A 250 g battery is strapped onto a drone's flat top plate, and must neither slide nor chafe there when it presses with 17 N. From the frame's centre, with y toward the tail, the plate is 29.6 mm wide at the front strap and 26 mm at the rear one, near y = 54. Flush M3 screws with 6.7 mm heads lie at (±11.4, 24.3) and (±11.4, 73.3), and should be reachable with the battery off. The plate has a window between y = -1 and 21 and slots between y = 32 and 52, both within 6 mm of the centre line. A camera mount ends at y = -22.5 and a plug holder's lip begins at y = 73.8. Quantity: 3,000 a year.

Grip over a large flat area calls for rubber sheet, and self-adhesive sheet needs no fixings. It is die cut, 1.5 mm thick, with 0.5 mm corners for the steel rule.

The pad runs from y = -19.5 to 71.5, between the camera mount and the plug holder's lip. It is 22 mm wide in front and 20 mm behind, inside the plate's edges, so the straps do not rub on it. Beside the middle screws it narrows to 14.6 mm. The heads' inner edges lie 8.0 mm from the centre line and the pad's edge 7.3, so a key reaches them without peeling the pad. The rear corners are cut off for the last pair.

Two openings lie over the plate's window and most of its slots, where much of the rubber would have nothing to stick to. Notches in the front and rear edges complete the outline.

The part in FreeCAD (millimetres):

```python
"""Battery pad."""

import FreeCAD as App
import Part
from FreeCAD import Vector

PAD_T = 1.5
PAD_R = 0.5
PAD = [(-11, -19.5), (-9, -19.5), (-5.8, -13), (-5.8, -4), (6.5, -12.5), (9, -19.5), (11, -19.5), (11, 14), (7.3, 18), (7.3, 29), (10, 32), (10, 66), (6.5, 71.5),
       (3.3, 71.5), (3.3, 62.5), (-3.3, 62.5), (-3.3, 71.5), (-6.5, 71.5), (-10, 66), (-10, 32), (-7.3, 29), (-7.3, 18), (-11, 14)]
PAD_WINDOWS = [[(-5.7, 2), (0, -2), (5.3, 8), (5.3, 14), (4.2, 17), (4.2, 26.5), (1, 29), (1, 20), (-5.7, 10.5)], [(-3.5, 36), (4.3, 30.7), (4.3, 48), (-3.5, 53.5)]]


def plate(points):
    outline = Part.makePolygon([Vector(x, y, 0) for x, y in points + points[:1]])
    return Part.Face(outline).extrude(Vector(0, 0, PAD_T))


piece = plate(PAD)
for corners in PAD_WINDOWS:
    piece = piece.cut(plate(corners))

# every upright edge, outside and in the windows
uprights = [e for e in piece.Edges if e.BoundBox.ZLength > PAD_T / 2]
piece = piece.makeFillet(PAD_R, uprights)

result = piece
Part.show(result)
```
